- This piece seals a vacuum gauge to a process chamber and carries the gauge's whole body.
- Datum: crest of its sealing bead, positive toward the gauge.
- It presses on a nickel gasket, 19.8 × 11.2 mm, with a bead on a 14.5 mm circle.
- A union nut surrounds it: bore 20.4 mm up to a shoulder at +4.8, then bore 15.5 up to +8.2. The nut turns while the gland stands still.
- A tube, 12.7 mm outside and 10.2 bore, is joined to it with its end face at +12.8. The joint must be vacuum tight and in line.
- A 9.5 mm particle trap is passed through by hand.
- Worst load: 100 N sideways, 137 mm from the datum.
- Chlorine, oxygen plasma, vacuum. 3,000 a year.

Turned from 316L bar, which welds cleanly and can be electropolished for the process gas. The bead is 1.6 mm wide and 0.4 mm high, an arc of 1 mm radius, polished because its crest makes the seal.

The head is 18.8 mm across and reaches back to 4.8 mm, where the nut's shoulder bears on it. Behind it, a 15.2 mm neck, 1.5 mm long, centres the nut with 0.15 mm a side.

From there the piece has the tube's own section, 12.7 by 10.2 mm, so the trap has 0.35 mm a side. This is the weakest place: 100 N × 130 mm / 117 mm³ = 111 MPa, against about 170 MPa yield.

At the joint the outside swells to 13.4 mm and runs 0.5 mm past the butt face as a thin cuff, bored 12.75. It centres the tube and melts into the weld as filler.

The model, in FreeCAD:

```python
"""Gland. Origin at the tip of the sealing bead."""

import FreeCAD as App
import Part
from FreeCAD import Vector

NUT_DEPTH = 19
BEAD_D, BEAD_H, BEAD_W, BEAD_DEPTH = 14.5, 0.4, 1.6, 14.2
HEAD_D, HEAD_H, GLAND_NECK_D, GLAND_NECK_H, GLAND_H = 18.8, NUT_DEPTH - BEAD_DEPTH, 15.2, 1.5, 12.8
TUBE_D = 12.7
TUBE_BORE = 10.2
WELD_D = 13.4
WELD_W = 2
CUFF_H, CUFF_PLAY = 0.5, 0.05  # at the butt weld an outer cuff centres the tube and melts into the weld
GLAND_L = GLAND_H + CUFF_H

neck = HEAD_H + GLAND_NECK_H
cuff_r = (TUBE_D + CUFF_PLAY) / 2
bead_in = Vector((BEAD_D - BEAD_W) / 2, 0, BEAD_H)
bead_out = Vector((BEAD_D + BEAD_W) / 2, 0, BEAD_H)
bead = Part.Arc(bead_in, Vector(BEAD_D / 2, 0, 0), bead_out).toShape()
outline = Part.makePolygon([
    bead_out,
    Vector(HEAD_D / 2, 0, BEAD_H),
    Vector(HEAD_D / 2, 0, HEAD_H),
    Vector(GLAND_NECK_D / 2, 0, HEAD_H),
    Vector(GLAND_NECK_D / 2, 0, neck),
    Vector(TUBE_D / 2, 0, neck),
    Vector(TUBE_D / 2, 0, GLAND_L - WELD_W),
    Vector(WELD_D / 2, 0, GLAND_H - CUFF_H),
    Vector(WELD_D / 2, 0, GLAND_L),
    Vector(cuff_r, 0, GLAND_L),
    Vector(cuff_r, 0, GLAND_H),
    Vector(TUBE_BORE / 2, 0, GLAND_H),
    Vector(TUBE_BORE / 2, 0, BEAD_H),
    bead_in,
])
profile = Part.Face(Part.Wire([bead] + outline.Edges))
gland = profile.revolve(Vector(0, 0, 0), Vector(0, 0, 1), 360)

result = gland
Part.show(result)
```
